Please design the small pulley on the rear end of our sander's motor shaft. It drives a 5 mm pitch HTD belt, 15 mm wide, and needs 17 teeth for the ratio. The shaft is 12 mm with a flat 5 mm from its axis. Take the 14 mm shoulder as datum: the shaft ends 18.5 mm beyond it, with an M5 thread in the end for a screw and a 15 mm washer. The belt's middle runs 10.5 mm from the shoulder. The 21-tooth pulley at the other end has a flange only on the side away from the motor, so this one must stop the belt on the motor side. Torque is 1.3 N m at up to 2,980 rpm, with fine wood dust about. We need 20,000 a year.

At 1.3 N m the belt pulls 1.3 / 0.0135 m = 96 N, which is light. The work lies in the teeth and the flatted bore. Pressing and sintering in steel forms both at once, and 20,000 a year pays for the tool. The outline has no undercut, so it leaves the die straight.

The toothed length is 17 mm, 1 mm spare on each side of the belt. One flange, 2 mm thick and 6 mm larger than the teeth, lies against the shaft's shoulder and keeps the belt from running toward the motor. The far side stays open, so the belt slides on.

The bore is 12.04 mm with its flat at 5.05 mm, a sliding fit that carries the torque without a key. At 19 mm overall, the pulley stands 0.5 mm past the shaft's end, so the washer clamps the pulley and not the shaft. Between tooth root and bore 4.8 mm of metal remains.

The model, in FreeCAD:

```python
"""Motor pulley. The flange lies from z = 0 down to the shaft's shoulder at z = -2; the 21-tooth pulley, built by the same code, also has a hub."""

import FreeCAD as App
import Part
from FreeCAD import Vector
from math import hypot, pi, sqrt

shaft_d = 12
motor_teeth = 17
drum_teeth = 21
tooth_pitch = 5
pulley_width = 17
pulley_flange = 2
shaft_flat = 5
inner_ring_d = 17.1


def flatted(d, flat):
    """A circle with a flat on its +x side."""
    y = sqrt((d / 2) ** 2 - flat**2)
    line = Part.LineSegment(Vector(flat, -y, 0), Vector(flat, y, 0))
    arc = Part.Arc(Vector(flat, y, 0), Vector(-d / 2, 0, 0), Vector(flat, -y, 0))
    return Part.Face(Part.Wire([line.toShape(), arc.toShape()]))


def pulley_r(teeth):
    """Outside radius of an HTD 5M pulley."""
    return round(teeth * tooth_pitch / pi / 2 - 0.57, 2)


def pulley_bore():
    return flatted(shaft_d + 0.04, shaft_flat + 0.05)


def tooth_slot(r):
    """A round-bottomed slot on the +x side, open to the outside."""
    w = 3.1 / 2
    x1 = r - 1.2 / 2
    x2 = r + 1.2 / 2
    arc = Part.Arc(Vector(x1, w, 0), Vector(x1 - w, 0, 0), Vector(x1, -w, 0))
    sides = Part.makePolygon([Vector(x1, -w, 0), Vector(x2, -w, 0), Vector(x2, w, 0), Vector(x1, w, 0)])
    face = Part.Face(Part.Wire([arc.toShape()] + sides.Edges))
    return face.extrude(Vector(0, 0, pulley_width))


def pulley_teeth(teeth):
    r = pulley_r(teeth)
    slot = tooth_slot(r)
    slots = [slot.rotated(Vector(0, 0, 0), Vector(0, 0, 1), i * 360 / teeth) for i in range(teeth)]
    body = Part.makeCylinder(r, pulley_width).cut(slots)

    # upright edges at the tips of the teeth
    tips = []
    for e in body.Edges:
        c = e.CenterOfMass
        if abs(c.z - pulley_width / 2) < 0.01 and hypot(c.x, c.y) > r - 0.01:
            tips.append(e)
    return body.makeFillet(0.43, tips)


teeth = motor_teeth

flange = Part.makeCylinder(pulley_r(teeth) + 3, pulley_flange, Vector(0, 0, -pulley_flange))
pulley = flange.fuse(pulley_teeth(teeth))
if teeth == drum_teeth:
    hub = Part.makeCylinder(inner_ring_d / 2, pulley_flange, Vector(0, 0, pulley_width))
    pulley = pulley.fuse(hub)

bore = pulley_bore().extrude(Vector(0, 0, pulley_width + 2 * pulley_flange))
bore.translate(Vector(0, 0, -pulley_flange))

result = pulley.cut(bore).removeSplitter()
Part.show(result)
```
